In a robot's gripper an M8 screw draws a bronze nut to and fro, and the nut opens and shuts the jaws. This part sits on the screw's free end and stops the nut when the jaws are fully open.

- Screw end: plain beyond the stop face, 8 mm in diameter, with a 3 mm cross hole whose centre lies 3.5 mm beyond the stop face.
- Nut: its front end has a recess 13 mm across and 4 mm deep. The recess floor meets the stop.
- Load: the motor's clutch slips at 2,600 N on the nut. Screw and stop go on turning against the nut until then.
- It must never work loose, or the nut runs off the screw.
- Open to rain and dirt; 30 a year.

A thread or a set screw could turn loose, since the stop rubs on the nut at every full opening. A pin through collar and screw can't, so the collar has a 3 mm cross hole at half its 7 mm length, to match the screw's.

The outside is 12 mm, which goes into the 13 mm recess with 0.5 mm all round. The pin is 12 mm long and ends flush with the collar, so it can't catch there. The bore is 8 mm and the wall 2 mm.

The nut has to go on over the screw's end before the collar does. Its M8 thread is about 6.6 mm inside, so it can't pass a plain end of 8 mm. The screw's designer is therefore asked to run the M8 thread on over the 7 mm beyond the stop face, right to the end. The collar's 8 mm bore slides over that thread.

At 2,600 N the pin is sheared at two places: 2,600 / (2 × 7.1 mm²) = 184 MPa. It presses on the wall with 2,600 / (2 × 2 × 3 mm²) = 217 MPa. Stainless 303 carries that and stands the rain. It is turned from bar and cross-drilled to 2.8 mm. The screw's designer is also asked to have the screw's hole drilled to only 2.8 mm, or the reamer has nothing to cut there, and deburred, since the nut runs over it. The cross hole is then reamed to 3 mm H7 through collar and screw together, and an m6 pin is pressed in with retaining compound. In a hole that is only drilled, the pin could slide out and let the collar go.

CAD program (CadQuery, mm):

```python
"""Jaw collar."""

import cadquery as cq

JAW_COLLAR = (12, 8, 7)

outside, bore, length = JAW_COLLAR

part = (
    cq.Workplane("XY")
    .circle(outside / 2)
    .circle(bore / 2)
    .extrude(length)
    .faces("|Z")
    .edges()
    .chamfer(0.3)
)

holes = (
    cq.Workplane("XZ", origin=(0, 0, length / 2))
    .circle(3 / 2)
    .extrude(outside, both=True)
)

result = part.cut(holes)
```
